Under each front motor of a spraying drone hangs a nozzle stem, carried by a flexible rubber sleeve. This part fixes the sleeve to the motor pod.

The datum is the pod's flat underside, z 0 on the rotor's axis. It has four pilot holes for 2.9 mm tapping screws, on a 15 mm radius at 45°. The sleeve has a 15 mm bore that stretches over 16 mm. Its upper end stands at z -7, and an M3 screw goes right through it at z -19. The stem's tube starts at z -34 inside the same sleeve, and the sleeve must be free to bend just above it.

Nozzles hang down to z -268. When they hit something, the sleeve gives way at about 3 N m, and this part has to outlast it. Chemicals run down it daily. We need 3,000 a year.

The sleeve limits the load to 3 N m, so a plastic part is strong enough. PA6-GF30 stands the chemicals, and one moulding gives flange and spigot together.

The flange is 40 mm across and 7 mm deep, which puts its underside at z -7 for the sleeve to butt against. It is hollow from above, with a 3 mm floor and a boss round each screw, since a solid disc 7 mm thick would sink as it cools.

The spigot is about 16 mm across, slightly tapered for the mould, and stretches the sleeve by 1 mm. It ends at z -28. That leaves 6 mm of bare sleeve above the stem, where the bending happens. With a wall of about 2.7 mm, 3 N m gives 3,000 / 219 mm³ = 14 MPa at the cross hole.

A 3.4 mm cross hole at z -19 is drilled after moulding, which saves a slide. Its screw stops the sleeve from creeping off. The end is chamfered to lead the sleeve on.

CAD program (CadQuery, mm):

```python
"""Nozzle adapter. Here z = 0 lies 21 mm above the pod's underside, which is at ADAPTER_Z."""

from math import radians, tan
import cadquery as cq

WALL = 3
CLEAR_3 = 3.4
POD_BOTTOM = -14
POD_COVER_H = 7
ADAPTER_Z, ADAPTER_D, ADAPTER_T, ADAPTER_SCREW_R, ADAPTER_L = POD_BOTTOM - POD_COVER_H, 40, 7, 15, 28
STEM_D = 16
BOOT_SCREW_ZS = (-40, -67)

r, rim, under, end = STEM_D / 2, ADAPTER_D / 2, ADAPTER_Z - ADAPTER_T, ADAPTER_Z - ADAPTER_L

# The half section (r, z) of a round piece.
adapter = (
    cq.Workplane("XZ")
    .polyline([
        (r - 2.6, under + WALL), (rim - 2.4, under + WALL), (rim - 2.2, ADAPTER_Z),
        (rim, ADAPTER_Z), (rim - 0.2, under), (r + 0.1, under),
        (r - 0.15, end + 1), (r - 1, end), (r - 2.9, end),
    ])
    .close()
    .revolve(360, (0, 0, 0), (0, 1, 0))
)

boss_h = ADAPTER_Z - under - 1
boss = cq.Solid.makeCone(7.4 / 2, 7.4 / 2 - boss_h * tan(radians(1)), boss_h)
bosses = (
    cq.Workplane("XY", origin=(0, 0, under + 1))
    .polarArray(ADAPTER_SCREW_R, 45, 360, 4)
    .eachpoint(lambda loc: boss.moved(loc))
)
screw_holes = (
    cq.Workplane("XY", origin=(0, 0, under))
    .polarArray(ADAPTER_SCREW_R, 45, 360, 4)
    .circle(CLEAR_3 / 2)
    .extrude(ADAPTER_T)
)
adapter = adapter.union(bosses).cut(screw_holes)

# A hole that is drilled after moulding, casting or sawing.
cross_hole = (
    cq.Workplane("YZ", origin=(0, 0, BOOT_SCREW_ZS[0]))
    .circle(CLEAR_3 / 2)
    .extrude(STEM_D / 2 + 2, both=True)
)

result = adapter.cut(cross_hole)
```
